Inside the carriage of a linear actuator, a steel sealing band 38 mm wide and 0.2 mm thick slides over this part, which holds it up with about 5 N. From the carriage's middle and the screw's axis, the band's underside is level at 41.3 mm up until 19.5 mm along, and then curves down on a 160 mm radius. The part sits in a pocket 18 mm wide with its floor at 37 mm, which starts 21 mm along with 3.5 mm corner radii and ends, open, at 35.5 mm, with free room beyond; one M3 screw at 27 mm, with a head 5.7 mm across and 1.65 mm high, must stay clear of the band. It runs dry, in some dust, for tens of thousands of strokes, and 2,000 are made a year.

Steel strip slides on this part without oil, so it is acetal, which runs dry at 5 N with little wear. At 2,000 a year a simple mould pays, parted at the flat underside, with 1° of draft on the walls.

The back is rounded to 45 mm, much tighter than the band's 160 mm curve. The band therefore touches it along one line, where both slope 6°, about 36 mm from the carriage's middle. The ramp overhangs the pocket's floor, runs on to 43 mm and falls away, so the band never meets its end edge.

The top is level from the pocket to 31.5 mm and stands 3.7 mm above the floor, 0.6 mm under the band's level part. A 2.1 mm deep counterbore sinks the screw's head and leaves about 1.6 mm of plastic under it. The sides have 0.25 mm of play in the pocket.

CAD program (build123d, mm):

```python
"""Band ramp. The band rides on its rounded back, and has left it well before its end. x counts from the carriage's middle."""

import math
from build123d import *

M3_CLEAR = 3.4
LIP_TOP = 35.3
CARRIAGE_L = 114
PANEL_Z = 42
LINER_T = 0.5
RAMP_XS, RAMP_W, RAMP_FLOOR, RAMP_R, RAMP_PLAY = (21, 43), 18, 37, 3.5, 0.25
RAMP_BACK_R, RAMP_TOUCH = 45, 6  # its rounded back meets the band where this slopes so many degrees
RAMP_SCREW_X = 27
RAMP_BORE = 6.4
RAMP_SINK = 2.1
CAP_T = 6.5
CAP_FOOT = 4.5
WIPER_LIFT = 0.3
BAND_T = 0.2
FOOT_R, CREST_R, BAND_SLOPE = 70, 160, 9.5
BAND_TOP = LIP_TOP + BAND_T
BAND_LIFT = PANEL_Z - LINER_T - BAND_TOP
BAND_RUN = (BAND_LIFT - (FOOT_R + CREST_R) * (1 - math.cos(math.radians(BAND_SLOPE)))) / math.sin(math.radians(BAND_SLOPE))
HUMP_FOOT = CARRIAGE_L / 2 + CAP_T + CAP_FOOT + math.sqrt(2 * FOOT_R * WIPER_LIFT)
HUMP_CREST = HUMP_FOOT - (FOOT_R + CREST_R) * math.sin(math.radians(BAND_SLOPE)) - BAND_RUN * math.cos(math.radians(BAND_SLOPE))
RAMP_CREST = HUMP_CREST + (CREST_R - RAMP_BACK_R) * math.sin(math.radians(RAMP_TOUCH))
RAMP_TOP = LIP_TOP + BAND_LIFT - (CREST_R - RAMP_BACK_R) * (1 - math.cos(math.radians(RAMP_TOUCH)))
FROM_CORNER = (Align.MIN, Align.MIN)


def patch(y0, y1, z0, z1, mode=Mode.ADD):
    """A rectangle of the current sketch, between its edges."""
    with Locations((y0, z0)):
        Rectangle(y1 - y0, z1 - z0, align=FROM_CORNER, mode=mode)


first, last = RAMP_XS[0] + RAMP_PLAY, RAMP_XS[1]
with BuildPart() as ramp:
    with BuildSketch(Plane.XY.offset(RAMP_FLOOR)):
        with Locations(((first + last) / 2, 0)):
            RectangleRounded(last - first, RAMP_W - 2 * RAMP_PLAY, RAMP_R)
    extrude(amount=RAMP_TOP - RAMP_FLOOR, taper=1)
    with BuildSketch(Plane.XZ):
        patch(RAMP_CREST, last, RAMP_FLOOR, RAMP_TOP + 1)
        with Locations((RAMP_CREST, RAMP_TOP - RAMP_BACK_R)):
            Circle(RAMP_BACK_R, mode=Mode.SUBTRACT)
    extrude(amount=RAMP_W, both=True, mode=Mode.SUBTRACT)
    with Locations((RAMP_SCREW_X, 0, RAMP_TOP)):
        CounterBoreHole(M3_CLEAR / 2, RAMP_BORE / 2, RAMP_SINK)

result = ramp.part
```
